Please design the piece that closes the sides and tail of a pool robot and covers its tracks' rear halves. Datum: pool floor midway between the wheels, y to the tail, z up.

- Chassis: seam at z 134 from y -5 to 160, falling to z 71 at y 186. Its 4.2 mm screws come up at (±147.5, 36, 140), (±147, 192, 71) and (±57, 193, 112).
- Deck: meets you near y 0. Its tabs push up at (±149.5, 12, 137.5), about 50 N each, when the robot hangs by its nose.
- Lid: rests on a line from y -51, z 198 to y 215, z 172. A basket 241 mm wide over its hooks passes from y 27 to 167.
- Latch: a hook 47 mm wide catches at y 186, z 149.4; a fingertip must get under it.
- Tracks: x ±162 to ±200, up to z 140.

There's 2 kPa of suction inside, sun and chlorine outside. Stay within x ±200, y 215. 30,000 a year.

Sun and chlorine point to ASA, and the volume to one injection moulding, 2.5 mm thick with 1.25 mm inside corners. Draft on both faces thins the side walls downward, from 2.5 mm at z 134 to 1.2 mm at z 71, beside the tail. Sides, fenders and tail are one piece, so no seam crosses the fenders.

The fender's lower edge runs at z 146, 6 mm over the track. The shell's top carries the ledge for the lid, with an opening 244 mm wide for the basket.

The latch needs an opening in the tail, which would let the pump draw water in. I close a pocket round it: the hook catches under a 2.5 mm roof at z 150, and the fingertip goes in below. One slide in the mould forms this room.

The deck's tabs press upward against the faces of their bosses, so this load doesn't pull on those screws. The chassis screws nearest to them sit 24 mm further back, so the shell levers on its rear seats and each takes more than the tab's 50 N: 50 x 180 / 156 = 58 N. These front bosses are ribbed to the side walls, and the rear ones webbed to the tail.

CAD program (FreeCAD, mm):

```python
"""Shell. Sides, fenders and tail, with the ledge that the lid shuts on."""

import math
import FreeCAD as App
import Part
from FreeCAD import Vector

WALL = 2.5
DRAFT = 1  # degrees, on housings
FINE_DRAFT = 0.6  # on ribs, bosses and bores
COVE = WALL / 2  # radius of inside corners
SEAM = 0.3  # between shell and deck; each gives half
HALF_BODY = 160
CANOPY_RINGS = {  # height: plan, from the tail forward
    60: [(0, 204.8), (70, 203.9), (145, 200.5), (208, 196), (218, 160), (222, 100), (218, 0), (219, -80), (220, -150), (220, -215)],
    90: [(0, 203.9), (66, 203), (135, 199.6), (196, 194), (208, 155), (212, 100), (205, 0), (206, -80), (207, -150), (207, -215)],
    120: [(0, 202.5), (61, 201.5), (121, 197.8), (179, 186), (192, 150), (195, 100), (189, 0), (190, -80), (191, -150), (191, -215)],
    150: [(0, 199), (56, 198), (107, 194), (157, 178), (171, 145), (173, 100), (170, 0), (171, -80), (172, -150), (172, -215)],
    180: [(0, 194), (50, 193), (94, 189), (133, 171), (144, 140), (147, 100), (151, 0), (150.5, -80), (151, -150), (151, -215)],
    210: [(0, 188), (45, 187), (81, 183), (108, 164), (113, 135), (114, 100), (126, 0), (130.5, -80), (131, -150), (132, -215)],
    240: [(0, 181), (40, 180), (68, 176), (80, 157), (81, 130), (82, 100), (93, 0), (97, -80), (97, -150), (97, -215)],
}
CORNER = 3  # place of the tail's corner in those rings
FLANK_RINGS = [  # height, how far the fender stands out from the flank, y of its nose
    (60, 0, 40), (90, 0, 40), (114, 2, 40), (131, 7, 41), (141, 12.5, 43), (148.5, 17.5, 47), (153, 13, 55), (155.5, 4, 50), (162, 0.5, 46),
    (175, 0, 45), (193, 0, 45), (215, 0, 45), (240, 0, 45)]
FENDER_TAIL = (0.1, 0.9)  # how much of that the tail's corner takes
FENDER_NOSE = [(1.08, 13), (1.02, 1), (0.18, -5), (0, -24)]  # and the nose, that far behind its y
FENDER_EDGE = [(-30, 166.5), (5, 166.5, 20), (26, 159.5, 40), (47, 146, 12), (215, 146)]  # seen from the side
FENDER_HEEL = [(158.4, 128), (164.2, 143.8, 11), (182, 148)]  # where it runs into the tail, seen from behind
SIDE_SEAM = [(-240, 72), (-184, 72), (-150, 128), (-30, 128), (-5, 134), (160, 134), (186, 71), (240, 71)]  # on the chassis
SIDE_WALL = [(158.5, 40), (160.3, 215)], [(157.9, 40), (156.1, 215)]  # under a fender, outer and inner face
LID_SEAM = [(-68.5, 240), (-51, 198, 14), (215, 172)]
DECK_SEAM = [(9, 40), (0, 165, 20), (-7, 189, 8), (-20, 200)]  # at the fender's root
RECESS = [(64, 185), (49, 123, 17)]  # round the latch
RECESS_Y = 187.3
AXLE_Y, AXLE_Z = 145, 70
TRACK_R = 66
SHELL_SCREWS = {"front": (151, -154.5, 106, 36), "side": (147.5, 36, 140, 36), "corner": (147, 192, 71, 36), "tail": (57, 193, 112, 29)}  # x, y, joint face, pilot depth
DECK_SCREW = (149.5, 12, 137.5, 36)
LATCH_HALF = 23.5
CATCH_Z = (123.4, 150)
POCKET_Y = 174
OPENING = (-122, 122, -40, 169, 22)  # under the lid
LARGE = (4.2, 3.3, 4.6, 8.4, 8, 3.5)


def slope(degrees):
    return math.tan(math.radians(degrees))


def mirrored(half):
    """A closed outline from its right half."""
    return [*half, *[(-p[0], *p[1:]) for p in half[::-1] if p[0]]]


def level(axis, at, p=Vector()):
    """A point of the plane across an axis, with the other two coordinates in their usual order."""
    return {"x": Vector(at, p.x, p.y), "y": Vector(p.x, at, p.y), "z": Vector(p.x, p.y, at)}[axis]


def outline(points, axis, at, grow=0.0):
    """A closed wire through corners (u, v) or (u, v, radius), moved outward by grow."""
    corners = [Vector(p[0], p[1], 0) for p in points]
    if sum(a.cross(b).z for a, b in zip(corners, corners[1:] + corners[:1])) < 0:
        points, corners = points[::-1], corners[::-1]
    runs = []
    for k, (point, here) in enumerate(zip(points, corners)):
        come, go = (here - corners[k - 1]).normalize(), (corners[(k + 1) % len(corners)] - here).normalize()
        turn = math.atan2(come.cross(go).z, come.dot(go))
        out = Vector(come.y + go.y, -come.x - go.x, 0).normalize()
        here = here + out * (grow / math.cos(turn / 2))
        if len(point) > 2 and point[2]:
            radius = max(point[2] + math.copysign(1, turn) * grow, 0.2)
            leg = radius * abs(math.tan(turn / 2))
            runs.append([here - come * leg, here - out * math.copysign(radius / math.cos(turn / 2) - radius, turn), here + go * leg])
        else:
            runs.append([here])
    runs = [[level(axis, at, p) for p in run] for run in runs]
    edges = []
    for run, following in zip(runs, runs[1:] + runs[:1]):
        if len(run) > 1:
            edges.append(Part.Arc(*run).toShape())
        if (following[0] - run[-1]).Length > 1e-6:
            edges.append(Part.LineSegment(run[-1], following[0]).toShape())
    return Part.Wire(edges)


def oblong(u0, u1, v0, v1, radius=0):
    return [(u0, v0, radius), (u1, v0, radius), (u1, v1, radius), (u0, v1, radius)]


def prism(points, axis, start, end, draft=0.0, grow=0.0):
    """An outline drawn at start and carried along the axis to end; with draft it narrows on the way."""
    first = outline(points, axis, start, grow)
    if not draft:
        return Part.Face(first).extrude(level(axis, end) - level(axis, start))
    last = outline(points, axis, end, grow - abs(end - start) * slope(draft))
    return Part.makeLoft([first, last], True, True)


def post(at, diameter, start, end):
    """A boss or a core pin: it has that diameter at end, and widens toward start."""
    height = abs(end - start)
    return Part.makeCone(diameter / 2 + height * slope(FINE_DRAFT), diameter / 2, height, Vector(*at, start), Vector(0, 0, end - start))


def boss(at, screw, root, face):
    return post(at, screw[3], root, face)


def pilot(at, screw, face, depth):
    """The cored hole that a screw cuts its thread in; depth has the sign of the way it goes."""
    return post(at, screw[1] + 0.1 - 2 * abs(depth) * slope(FINE_DRAFT), face - math.copysign(0.1, depth), face + depth)


def trimmed(features, skin):
    """Bosses and ribs, cut off where they run into a wall."""
    return features[0].fuse(features[1:]).common(skin).Solids


def both(shape):
    """A feature of the right side, and its mirror image."""
    return [shape, shape.mirror(Vector(0, 0, 0), Vector(1, 0, 0))]


def ring(half):
    """A smooth open line round the body from its control points, closed by a chord."""
    points = [Vector(-p.x, p.y, p.z) for p in half[:0:-1]] + list(half)
    curve = Part.BSplineCurve()
    curve.buildFromPolesMultsKnots(points, [4] + [1] * (len(points) - 4) + [4], list(range(len(points) - 2)), False, 3)
    return Part.Wire([curve.toShape(), Part.LineSegment(points[-1], points[0]).toShape()])


def flank_ring(z, flare, nose_y):
    """The canopy's plan at any height, with the fender's flare."""
    near = sorted(CANOPY_RINGS, key=lambda h: abs(h - z))[:4]
    shares = {h: math.prod((z - other) / (h - other) for other in near if other != h) for h in near}
    plan = [sum((Vector(*CANOPY_RINGS[h][k], 0) * share for h, share in shares.items()), Vector(0, 0, z)) for k in range(len(CANOPY_RINGS[near[0]]))]
    tail, (corner, bend, rear, middle), front = plan[:CORNER], plan[CORNER:CORNER + 4], plan[CORNER + 4:]
    side = lambda y, share: Vector(middle.x + (rear.x - middle.x) * (y - middle.y) / (rear.y - middle.y) + share * flare, y, z)
    return [*tail, *[p + Vector(share * flare, 0, 0) for p, share in zip((corner, bend), FENDER_TAIL)], side((bend.y + rear.y) / 2, 1), side(rear.y - 10, 1),
            *[side(nose_y + y, share) for share, y in FENDER_NOSE], side(-20, 0), *front]


def eased(rings):
    """Twice as many rings, with the corners between them rounded off."""
    halves = [[(p + q) * 0.5 for p, q in zip(a, b)] for a, b in zip(rings, rings[1:])]
    rounded = [[(p + q * 2 + r) * 0.25 for p, q, r in zip(*three)] for three in zip(halves, rings[1:], halves[1:])]
    return [rings[0], *[r for pair in zip(halves, [*rounded, rings[-1]]) for r in pair]]


def sunk(rings, inset):
    """The same rings, that far under their surface. The first and the last stay level."""
    def along(line, k):
        runs = [(line[n + 1] - line[n]).normalize() for n in (k - 1, k) if 0 <= n < len(line) - 1]
        return sum(runs, Vector()).normalize()

    def moved(n, k):
        way = (along(rings[n], k) if k else Vector(1, 0, 0)).cross(along([r[k] for r in rings], n)).normalize()
        if n in (0, len(rings) - 1):
            level_share = 1 - way.z ** 2
            way = Vector(way.x / level_share, way.y / level_share, -1 if n == 0 else 0)
        return rings[n][k] + (way if k < len(rings[n]) - 1 else Vector(way.x, -1, way.z)) * inset

    return [[moved(n, k) for k in range(len(r))] for n, r in enumerate(rings)]


def flanks(inset=0.0):
    """The sloping sides and the tail. Over the rear of each track the side sweeps out into a fender, whose rim and nose turn down."""
    rings = sunk(eased([flank_ring(*row) for row in FLANK_RINGS]), inset)
    return Part.makeLoft([ring(r) for r in rings], True, False, False, 8)


def under(line):
    """All that lies below a line, seen from the side."""
    return prism([*line, (line[-1][0], 0), (line[0][0], 0)], "x", -260, 260)


def lid_region(grow=0.0):
    return prism([*LID_SEAM, (LID_SEAM[-1][0], LID_SEAM[0][1])], "x", -260, 260, grow=grow)


def deck_region(grow=0.0):
    return prism([*DECK_SEAM, (DECK_SEAM[-1][0], 250), (-230, 250), (-230, DECK_SEAM[0][1])], "x", -260, 260, grow=grow)


def latch_recess(grow=0.0):
    depth = [(RECESS_Y + 0.5, 110), (225, 110), (225, 195), (RECESS_Y - 0.6, 195)]
    return prism(mirrored(RECESS), "y", 170, 220, grow=grow).common(prism(depth, "x", -90, 90, grow=grow)).Solids[0]


def lid_opening():
    return prism(oblong(*OPENING), "z", 165, 205, DRAFT)


def finger_room():
    """Behind the latch: a fingertip goes in under it, and its hook catches under the roof."""
    return prism(oblong(-LATCH_HALF - 1, LATCH_HALF + 1, *CATCH_Z), "y", RECESS_Y + 2, POCKET_Y + 1, FINE_DRAFT)


def latch_niche():
    """Over that roof: the hook comes down through it."""
    return prism(oblong(-LATCH_HALF - 1.4, LATCH_HALF + 1.4, POCKET_Y, RECESS_Y + 4), "z", 180, CATCH_Z[1] + WALL, DRAFT)


def latch_housing():
    """It shuts both off from the pump's suction."""
    plan = oblong(-LATCH_HALF - 1.4 - WALL, LATCH_HALF + 1.4 + WALL, POCKET_Y - WALL, RECESS_Y - 1)
    return prism(plan, "z", 178, CATCH_Z[0] - WALL, DRAFT).cut(lid_region(WALL / 2))


def between_tracks():
    """Under the fenders the side walls lean in toward the bottom."""
    return prism(mirrored(SIDE_WALL[0]), "y", -230, 230)


def shell_room(inset):
    return flanks(inset).cut([lid_region(inset), latch_recess(inset)])


def under_fender():
    """The room between the right fender and the side wall."""
    room = max(flanks(WALL).cut(between_tracks()).Solids, key=lambda s: s.CenterOfMass.x)
    root = max([e for e in room.Edges if e.CenterOfMass.z > AXLE_Z + TRACK_R], key=lambda e: e.Length)
    return room.makeFillet(COVE, [root])


def shell_bosses():
    """For the screws from the chassis and through the deck's tabs: x, y, joint face, pilot depth."""
    return [DECK_SCREW, *[SHELL_SCREWS[name] for name in ("side", "corner", "tail")]]


def tie(x, y, top, bottom):
    """A rib from a boss to the side wall."""
    return prism(oblong(x + 3, HALF_BODY - 2, y - 1.2, y + 1.2), "z", top, bottom, FINE_DRAFT)


room = flanks(WALL).cut(lid_region(WALL)).common(prism(mirrored(SIDE_WALL[1]), "y", -30, 230)).Solids[0]
room = room.makeFillet(COVE, [e for e in room.Edges if e.CenterOfMass.y > 0 and e.CenterOfMass.z > AXLE_Z])
arches = under(FENDER_EDGE).cut([between_tracks(), prism(mirrored(FENDER_HEEL), "y", AXLE_Y, 230)])

shell = flanks().cut([lid_region(), deck_region(SEAM / 2), latch_recess(), under(SIDE_SEAM), *arches.Solids])
shell = shell.cut([*room.cut(latch_recess(WALL)).Solids, *both(under_fender())])
shell = shell.fuse(latch_housing().Solids).removeSplitter()
shell = shell.cut([lid_opening(), finger_room(), latch_niche()])
# bosses and their ribs
features = [boss((x, y), LARGE, 190, z) for x, y, z, _ in shell_bosses()] + [tie(x, y, 180, z + 2) for x, y, z, _ in shell_bosses()[:2]]
features += [prism(oblong(x - 2.6, x + 2.6, y + 2, 204), "z", z + 39, z + 0.5, FINE_DRAFT) for x, y, z, _ in shell_bosses()[2:]]
shell = shell.fuse([f for feature in trimmed(features, shell_room(WALL / 2)) if feature.Volume > 300 for f in both(feature)]).removeSplitter()
shell = shell.cut([h for x, y, z, depth in shell_bosses() for h in both(pilot((x, y), LARGE, z, depth))])

result = shell
Part.show(result)
```
